The cast base of an industrial robot is open underneath, and a round steel cover closes it. This part seals the joint.

- The cover is 316 mm in diameter and 2 mm thick. It lies in a recess 318 mm across, whose floor is 7 mm above the pedestal.
- Inside the recess is a flat machined ledge. The opening within it is 284 mm across.
- Twelve M5 button screws, evenly spaced on a 300 mm circle, hold the cover. Their heads are 2.75 mm high.
- Nothing may touch the flat pedestal that the base stands on.
- The joint must keep out dust and splashes to IP54. Grease may drip on it from a gearbox above.
- The cover comes off only when the base is lifted from its pedestal.
- 300 are needed a year.

The joint is static and lightly loaded, so a flat gasket will do. I choose NBR because grease may reach it.

Cover and screw heads take 4.75 mm of the 7 mm above the pedestal, which leaves 2.25. A 1 mm sheet, squeezed to about 0.8, leaves roughly 1.4 mm between the heads and the pedestal.

The outside is 316 mm, like the cover, so it drops into the recess with 1 mm to spare all round. The inside is 284 mm, flush with the opening, so the whole ledge is used and no rubber hangs into the base. That makes a band 16 mm wide, with the screw circle in its middle. Twelve 5.5 mm holes leave 5.25 mm of rubber on either side of each screw.

At 300 a year I have it laser-cut from sheet. A cutting die would have to be paid for and stored, and the outline needs nothing that a laser can't do.

The model, in build123d:

```python
"""Base gasket."""

import math
from build123d import *

CLEAR = {3: 3.4, 4: 4.5, 5: 5.5, 6: 6.6, 8: 9, 10: 11, 12: 13.5, 16: 18}
GASKET_T = 1
SOLE_D = 316
SOLE_BOLTS = 300
LEDGE_R = 142


def polar(r, angles, at=(0, 0)):
    return [(at[0] + r * math.cos(math.radians(a)), at[1] + r * math.sin(math.radians(a))) for a in angles]


def bolt_circle(d, count, start=0, at=(0, 0)):
    return polar(d / 2, [start + k * 360 / count for k in range(count)], at)


SOLE_SCREWS = bolt_circle(SOLE_BOLTS, 12, 15)

with BuildPart() as gasket:
    with BuildSketch():
        Circle(SOLE_D / 2)
        Circle(LEDGE_R, mode=Mode.SUBTRACT)
    extrude(amount=GASKET_T)
    with Locations(*SOLE_SCREWS):
        Hole(CLEAR[5] / 2)

result = gasket.part
```
